- Front cover of a robot's elbow joint: it holds the main bearing's outer ring and the output seal.
- z = 0 is the casting's mouth, z runs inward.
- Gear housing behind: Ø114.5, front face at z 7.5, bearing seat Ø90. The ring's face lies at z 8.5. Between the ring and the housing's shoulder lies a shim, picked from 0.2 to 0.45 thick so that the seated cover nips the ring by 0 to 0.025.
- Sixteen M4 class 12.9 screws on Ø107, each tightened to about 6 kN. Four hold only this cover; twelve pass on through the housing into the casting.
- Seal: outside Ø80, 4 wide, on a turning nose of Ø70.
- The output's rim, Ø100, turns in front, with its face at z −1.
- Room: the casting's recess is Ø114.9.
- The joint must keep its grease and stay tight under repeated tilting of about 30 N m.
- One an arm, 400 arms a year.

The screws set the material. With heads of Ø7 over holes of Ø4.5, 6 kN presses the seats with 6000 / 22.6 mm² = 265 MPa. That is close to the yield of 6061, so the cap is turned from 7075-T6.

Its flange is 7 mm thick and lies flat on the gear housing, so the screws clamp solid metal. Liquid gasket between the two faces keeps the grease in. The heads sink 4 mm and keep 3 mm under them. Their Ø10.5 seats break out through the rim, as the screw circle is so close to it.

A spigot Ø89.95 and 1 mm long enters the bearing seat and holds the ring against the shim. At its drawn length it would only just reach the ring; the picked shim takes up the tolerances, so that the ring has no play when the joint is tilted. The seal's seat is 4.5 mm deep, which leaves the 4 mm seal half a millimetre behind the spigot's end. The wall in front of it is 3.5 mm thick, with a Ø72 bore that clears the nose by 1 mm. The front face at z 0.5 stays 1.5 mm off the turning rim.

The model, in build123d:

```python
"""Bearing cap 25."""

import math
from types import SimpleNamespace as Sizes
from build123d import *

SEAM = 1  # running gap between two links
CLEAR = {2.5: 2.9, 3: 3.4, 4: 4.5, 5: 5.5, 6: 6.6, 8: 9}
HEAD = {2.5: 4.5, 3: 5.5, 4: 7, 5: 8.5, 6: 10, 8: 13}
BALL = {6001: (12, 28, 8), 6800: (10, 19, 5), 6802: (15, 24, 5), 6803: (17, 26, 5), 6804: (20, 32, 7), 6805: (25, 37, 7)}
PLAY = 0.05
LEAD_IN = 0.4


def cartridge(**sizes):
    """One size of joint, with the heights of its faces above the casting's mouth. Screw circles are (thread, circle, count), pins (diameter, circle, length), spokes (width, root radius)."""
    j = Sizes(**sizes)
    j.z_face = -SEAM - j.band
    j.z_tube = j.z_face + 10
    j.z_cap = 0.5
    j.z_gear = j.z_cap + j.cap
    j.z_roller = j.z_gear + 1
    j.z_shoulder = j.z_roller + j.roller[2]
    j.z_seat = j.z_gear + j.flange
    j.z_spline = j.z_shoulder + j.hub
    j.z_front = j.z_spline - 2 - BALL[j.front][2]
    j.z_sensor = j.z_spline + j.cup
    j.z_motor = j.z_sensor + j.sensor
    j.z_wall = j.z_motor + 3 + j.shaft_seal[2]
    j.z_stack = j.z_wall + 1 + j.winding
    j.z_plate = j.z_stack + j.stack + j.winding + 2.5
    j.z_brake = j.z_plate + 4
    j.z_rear = j.z_brake - 1 - BALL[j.rear][2]
    j.z_ring = j.z_brake + j.brake[1] + 1
    j.z_encoder = j.z_brake + j.post
    j.z_steady = j.z_encoder + 0.2
    j.z_back = j.z_encoder + ENCODER_PLATE
    j.z_board = j.z_back + BOARD_POST
    return j


ENCODER_PLATE = 6
BOARD_POST = 5
MID = cartridge(name="25", spigot=100, band=12, radial=(5, 10), axial=None, output=(5, 48, 8), pocket=34, pilot=27,
                roller=(60, 90, 13), nose=70, seal=(80, 4), cap=7, outer=114.5, flange=11, mount=(4, 107, 16), tail=100, bore=86.5, lip=36,
                hub=9, spline=(85, 10, 67), spline_screws=(4, 75, 12), teeth=63.5, cup=30, boss=(48, 24, 3), cup_screws=(6, 36, 8), cup_pins=(4, 40, 10), cup_plate=5,
                sensor=9, spoke=(20, 4), rear_screws=(3, 93.5, 12), shaft=(22, 20.4, 17), shaft_seal=(24, 32, 4), front=6804, rear=6805,
                stator=(70, 51, 40), stack=18, winding=5, rim=2, barrel=83, posts=76.5, brake=(56, 14, 50), brake_seat=(24, 22.4), ring=(22, 44, 30), post=25, tube=(15, 12), steady=6802)


def sin(a):
    return math.sin(math.radians(a))


def cos(a):
    return math.cos(math.radians(a))


def polar(r, a, z=0):
    return Vector(r * cos(a), r * sin(a), z)


def outline(points, plane=Plane.XZ):
    with BuildSketch(plane) as sketch:
        Polygon(*points, align=None)
    return sketch.sketch


UP = Vector(0, 0, 1)


def broken(profile):
    """A turned profile of (diameter, z) as (radius, z); a third size chamfers that corner."""
    points, out = [Vector(p[0] / 2, p[1]) for p in profile], []
    for k, p in enumerate(points):
        near = (points[k - 1], points[(k + 1) % len(points)])
        out += [p + (q - p).normalized() * profile[k][2] for q in near] if len(profile[k]) > 2 else [p]
    return [(p.X, p.Y) for p in out]


def turn(profile, mode=Mode.ADD):
    revolve(outline(broken(profile)), Axis.Z, mode=mode)


def spaced(count, first=0):
    return [first + 360 * k / count for k in range(count)]


def circle(d, angles, z):
    return [polar(d / 2, a, z) for a in angles]


def holes(spots, along, d, depth, through=False, tap=None, sink=None, bore=None, ream=False, above=0):
    """Like holes. tap: the pitch of a thread of diameter d; sink: a countersink's diameter; bore: a counterbore's diameter and depth; above: how far the face rises round the mouth."""
    return [Sizes(at=Vector(p), along=Vector(along).normalized(), d=d, depth=depth, through=through, tap=tap, sink=sink, bore=bore, ream=ream, above=above) for p in spots]


def drill(pattern):
    tools = []
    for h in pattern:
        top, end = -h.above - 0.02, h.depth + 0.02 * h.through
        mouth = [(h.bore[0], top), (h.bore[0], h.bore[1]), (h.d, h.bore[1])] if h.bore else [(h.sink - 2 * top, top), (h.d, (h.sink - h.d) / 2)] if h.sink else [(h.d, top)]
        pilot = [(h.d - h.tap, end), (h.d - h.tap, end + 3 * h.tap)] if h.tap and not h.through else []
        points = [(0, top), *mouth, (h.d, end), *pilot]
        side = Face(Wire.make_polygon([(d / 2, 0, z) for d, z in [*points, (0, points[-1][1])]]))
        tools.append(Plane(h.at, z_dir=h.along).location * Solid.revolve(side, 360, Axis.Z))
    add(tools, mode=Mode.SUBTRACT, clean=False)


def turned(profile, pattern=()):
    with BuildPart() as part:
        turn(profile)
        if pattern:
            drill(pattern)
    return part.part


def screw_circle(screws, z, between=False):
    return circle(screws[1], spaced(screws[2], 180 / screws[2] * between), z)


def bearing_cap_profile(j):
    """Its flange lies on the gear housing, so that the mounting screws clamp solid metal down to the casting. Its spigot holds the bearing's outer ring against the shim."""
    lip, floor, flange = j.nose + 2, j.z_roller - j.seal[1] - 0.5, j.z_gear
    return [(lip, j.z_cap), (j.outer, j.z_cap, LEAD_IN), (j.outer, flange), (j.roller[1] - PLAY, flange), (j.roller[1] - PLAY, j.z_roller, 0.3), (j.seal[0], j.z_roller, LEAD_IN), (j.seal[0], floor), (lip, floor)]


def bearing_cap_holes(j):
    """The seats for the heads are open to the rim."""
    m = j.mount[0]
    return holes(screw_circle(j.mount, j.z_cap), UP, CLEAR[m], j.cap, through=True, bore=(HEAD[m] + 3.5, m))


j = MID

result = turned(bearing_cap_profile(j), bearing_cap_holes(j))
```
